Please design the bracket half that carries the drive lever of a child's tricycle under its wooden deck. Two identical halves face each other across the lever.

Measure from the deck's underside and the lever's mid-plane. The pivot lies 18 mm below the deck. A steel sleeve, 6.8 mm long and 11.85 mm in diameter, sits between the halves; an M8 bolt through its 8.2 mm bore clamps all three. The bolt's hexagon head and its square nut are 13 mm across flats. The 6 mm thick lever swings 43° on the sleeve and passes up through a slot in the deck.

For each half the deck has two pilot holes, 2.8 mm wide and 14 mm deep, 26 mm out from the mid-plane and 18 mm ahead of and behind the pivot. The lever loads the pivot with up to 520 N fore and aft, shared by the halves. Yearly need: 600.

Each half takes 260 N, 18 mm below the deck. That is a shear on its two screws and a prying pull of 260 × 18 / 36 = 130 N on one of them. The foot is therefore widened to 56 mm along the deck, so that both screws sit well inside it.

The lug is an L of 3 mm S355, laser cut and bent on a brake. The upright is 24 mm wide and carries an 8.2 mm hole; the bolt bears on 8 × 3 mm, about 11 MPa. An inside radius of 6 mm is easy on the steel, and it ends 9 mm above the bolt's centre, enough for the hexagon head to turn; the square nut sits with a flat toward the deck.

The upright stands 3.4 mm from the mid-plane, so the clamped sleeve ties both lugs into one bracket and leaves the lever 0.8 mm of side play. Countersunk 4 mm wood screws go in from below. The lug is painted, with its clamped faces masked.

CAD program (OpenSCAD, mm):

```openscad
// Fulcrum lug. x runs out from the lever's mid-plane, y along the deck from the pivot; the deck's underside is at z = 98.

$fn = 96;

DECK_Z = 98;
SCREW_HOLE = 4.3;
SCREW_SINK = 8;
PIVOT_Z = 80;
LUG_W = 24;
LUG_T = 3;
LUG_R = 6;
LUG_DROP = 16;
LUG_GAP = 6.8;
LUG_NECK_Y = 16;
LUG_TOE_Y = 36;
LUG_CORNER = 3;
LUG_SCREW_X = 18;
LUG_SCREW_Y = 26;
M8_HOLE = 8.2;

x_out = LUG_GAP / 2;
x_in = x_out + LUG_T;
z_low = PIVOT_Z - LUG_DROP;
z_under = DECK_Z - LUG_T;

eps = 0.01;

// quarter arc about the centre of the bend, from the upright to the deck
function bend(r) = [
    for (i = [0 : $fn / 4])
        let (a = 180 - i * 360 / $fn)
        [x_in + LUG_R + r * cos(a), z_under - LUG_R + r * sin(a)]
];

function reversed(pts) = [for (i = [len(pts) - 1 : -1 : 0]) pts[i]];

// the bent strap
module strap() {
    rotate([90, 0, 0])
        linear_extrude(LUG_W, center = true)
            polygon(concat(
                [[x_out, z_low]],
                bend(LUG_R + LUG_T),
                [[LUG_TOE_Y, DECK_Z], [LUG_TOE_Y, z_under]],
                reversed(bend(LUG_R)),
                [[x_in, z_low]]
            ));
}

// the wide toe under the deck
module toe() {
    translate([LUG_SCREW_Y, 0, z_under])
        linear_extrude(LUG_T)
            offset(r = LUG_CORNER)
                offset(delta = -LUG_CORNER)
                    square([LUG_TOE_Y - LUG_NECK_Y, 2 * LUG_SCREW_X + LUG_TOE_Y - LUG_NECK_Y], center = true);
}

module pivot() {
    translate([0, 0, PIVOT_Z])
        rotate([0, 90, 0])
            cylinder(h = LUG_NECK_Y, d = M8_HOLE);
}

// the screws go in from below
module screw() {
    translate([0, 0, -eps]) {
        cylinder(h = LUG_T + 2 * eps, d = SCREW_HOLE);
        // 90 degree countersink
        cylinder(h = SCREW_SINK / 2 + eps, r1 = SCREW_SINK / 2 + eps, r2 = 0);
    }
}

difference() {
    union() {
        strap();
        toe();
    }
    pivot();
    for (y = [LUG_SCREW_X, -LUG_SCREW_X])
        translate([LUG_SCREW_Y, y, z_under])
            screw();
}
```
